A hexagonal tube slides up and down between steel rollers in a robot's telescope. This part closes the upper end of the roller cage, where the tube comes out.

It has to:
- keep dust and crumbs off the rollers as the tube slides through;
- pass no torque, even while the tube twists the cage with 28 N m;
- refuse the tube in any but its two right positions, since the joints at the telescope's ends must stay in phase.

Tube: 36 mm across two pairs of flats and 35.2 mm across the third, corners rounded to 41 mm. Its flats are hard-chromed tracks that must not be scratched.

Cage: flat top, 78 mm across, with three M3 threads on a 51 mm circle, 6.5 mm deep. One of them faces a flat of the narrow pair.

Dry hall, 60 a year.

What touches a chromed track by accident should be softer than the track, so the cap is acetal: a disc turned and parted off, with hexagon, groove and countersinks milled.

The opening copies the tube with 0.3 mm of room on every flat. This strips off coarse dirt, yet the rollers, which hold the tube without play, take all the torque before a flat reaches the cap. The corners, rounded 1.6 mm, clear the tube's by 0.15 mm or more. But dust finer than 0.3 mm would get through that room to the rollers. So a groove runs round the opening, 1.5 mm high and 2 mm deep, with a ring of soft wool felt in it that touches the tube. The ring is cut from 1.5 mm sheet, 0.4 mm smaller than the tube all round, and is pressed in before the cap goes on. Felt doesn't scratch chrome. It gives, and the rollers hardly let the tube turn, so it passes no torque worth counting. Glue holds badly on acetal, so a lip of 0.75 mm above and below the groove keeps the ring in, and out of the rollers.

The opening has a narrow pair too, 35.8 mm apart. A 36 mm pair can't pass there. But with all three screws on the 51 mm circle, the cap would also fit the cage a third of a turn off, and would then let the tube through out of phase. So the hole that faces the narrow pair stands 27 mm from the centre, and the other two 25.5 mm. The cage's designer is asked to move the thread under it out by the same 1.5 mm. A third of a turn off, two holes then miss their threads by 1.5 mm, and a screw has only 0.2 mm of room round it. So the cap goes on in one position only, and the tube enters only in phase. Until the cage's thread is moved, though, the screw at 27 mm can't go in, so the cage must be changed before the cap is made.

At 78 mm the disc covers the cage's whole top. It is 3 mm thick, just enough to sink three countersunk M3 heads flush and leave about 1 mm under them. All three screws lie opposite flats, where the disc is widest.

CAD program (CadQuery, mm):

```python
"""Guide cap. It covers the rollers and holds the felt ring that wipes the tube; its opening is clear of the flats, and passes no torque.

z = 0 is its upper face, and it lies on the cage's top at z = -3. The narrow pair of flats faces along y.
"""

from math import cos, radians, sin, sqrt
import cadquery as cq

CLEARANCE = {3: 3.4, 4: 4.5, 5: 5.5, 6: 6.6, 8: 9}
LEAD_IN = 0.5
HEX = 36
HEX_KEY = 0.8  # one pair of the tube's flats stands closer by this, and so does one pair of the opening's
COLLAR_D = 78
WIPER = 3
GROOVE_HIGH, GROOVE_DEEP, GROOVE_CORNER = 1.5, 2, 4  # for the felt ring; the corners leave room for the groove's cutter


def bolt_circle(d, count, start=0):
    angles = [radians(start + 360 * k / count) for k in range(count)]
    return [(d / 2 * cos(a), d / 2 * sin(a)) for a in angles]


def hexagon(flats, corner, depth, top=0, closer=0):
    """A hexagonal prism down from top; the flats that face along y may stand closer than the others."""
    y = (flats - closer) / 2
    x, peak = (flats - y) / sqrt(3), flats / sqrt(3)
    return (
        cq.Workplane("XY", origin=(0, 0, top))
        .polyline([(peak, 0), (x, y), (-x, y), (-peak, 0), (-x, -y), (x, -y)])
        .close()
        .extrude(-depth)
        .edges("|Z")
        .fillet(corner)
    )


CAP_SCREWS = bolt_circle(54, 1, 90) + bolt_circle(51, 3, 90)[1:]  # the first stands further out, as must its thread in the cage, so the cap goes on in one position only

opening = hexagon(HEX + 0.6, 1.6, WIPER, closer=HEX_KEY)
groove = hexagon(HEX + 0.6 + 2 * GROOVE_DEEP, GROOVE_CORNER, GROOVE_HIGH, (GROOVE_HIGH - WIPER) / 2, HEX_KEY)

result = (
    cq.Workplane("XY")
    .circle(COLLAR_D / 2)
    .extrude(-WIPER)
    .faces(">Z")
    .edges()
    .chamfer(LEAD_IN)
    .cut(opening)
    .cut(groove)
    .faces(">Z")
    .workplane(origin=(0, 0, 0))
    .pushPoints(CAP_SCREWS)
    .cskHole(CLEARANCE[3], 2.24 * 3, 90)
)
```
